Air and nitrogen are regulated in an open bay on the module's left side. This part is the bay's back wall and carries the instruments. Datum: where the rear post's front face meets the sill; x runs forward, z up, in mm.

The wall lies against the backs of two frame members, 38.1 behind the module's side face: an upright at x = 325.6 to 351, and a rail at z = 493 to 531. It stands on the sill and ends in line with the rear post's front face.

Each instrument has a 30.5 neck that passes through the wall and is clipped from behind:
- regulators, knobs 76 across: (130.5, 406.5) and (130.5, 254.5)
- pressure gauge, 66 across: (195.5, 342.5)
- pressure switch, 40 x 80: (273.5, 312.5)
- air manifold, 180 x 56: (210.5, 148.5)

Together they weigh 1.3 kg. The bay has no door, so the wall stays in sight and is often touched. 48 a year.

With only 1.3 kg to carry and support along two edges, a flat sheet is enough. It is 304 stainless steel, 1.52 mm thick and cut by laser, with no bends. Stainless steel can stay bare, so no paint wears off around the knobs.

The sheet is 351 mm wide and 513 mm high. It starts in line with the rear post's front face, stands on the sill, laps the upright by its full 25.4 mm and the rail by 20 mm. Those laps take the welds, and they lie behind the members, out of sight.

Five 31 mm holes take the instruments' necks. The necks are 30.5 mm, so holes of that size would leave no play; these leave 0.5 mm. At the given places the gauge clears the nearest regulator knob by 20 mm, and the manifold lies 40 mm below the lower knob, so each can be gripped or read.

The sheet has no other holes. Nothing else has to pass through it, and in a bay without a door a spare hole of 50 mm would open the way to the module's 400 V mains inlet, about 300 mm behind the wall; ISO 13857 asks for 850 mm behind an opening of that size.

CAD program (OpenSCAD, mm):

```openscad
// Utility panel, seen from the bay: x runs forward, y up, and the front face is z = 0.
// The origin is the middle of the bay, at x = 175.5, z = 246.5 from the brief's datum.

$fn = 96;

SHEET = 1.52;
SOLE_Z = 84;
SOLE_T = 19.05;
REAR_POST_X = 1803;
LEFT_RAIL_Z = 596;
MULLION_X = 1452;
BAY_REGULATORS = [[-45, 160], [-45, 8]];
BAY_GAUGE = [20, 96];
BAY_SWITCH = [98, 66];
BAY_FITTINGS = [35, -98];
SILL_Z = SOLE_Z + SOLE_T;

module oblong(w, h, at = [0, 0]) {
    translate(at) square([w, h], center = true);
}

module holes(d, at) {
    for (p = at) translate(p) circle(d = d);
}

translate([0, 0, -SHEET])
linear_extrude(height = SHEET)
difference() {
    oblong(REAR_POST_X - MULLION_X, LEFT_RAIL_Z - SILL_Z + 20, at = [0, 10]);
    holes(31, concat(BAY_REGULATORS, [BAY_GAUGE, BAY_SWITCH, BAY_FITTINGS]));  // for necks of 30.5
}
```
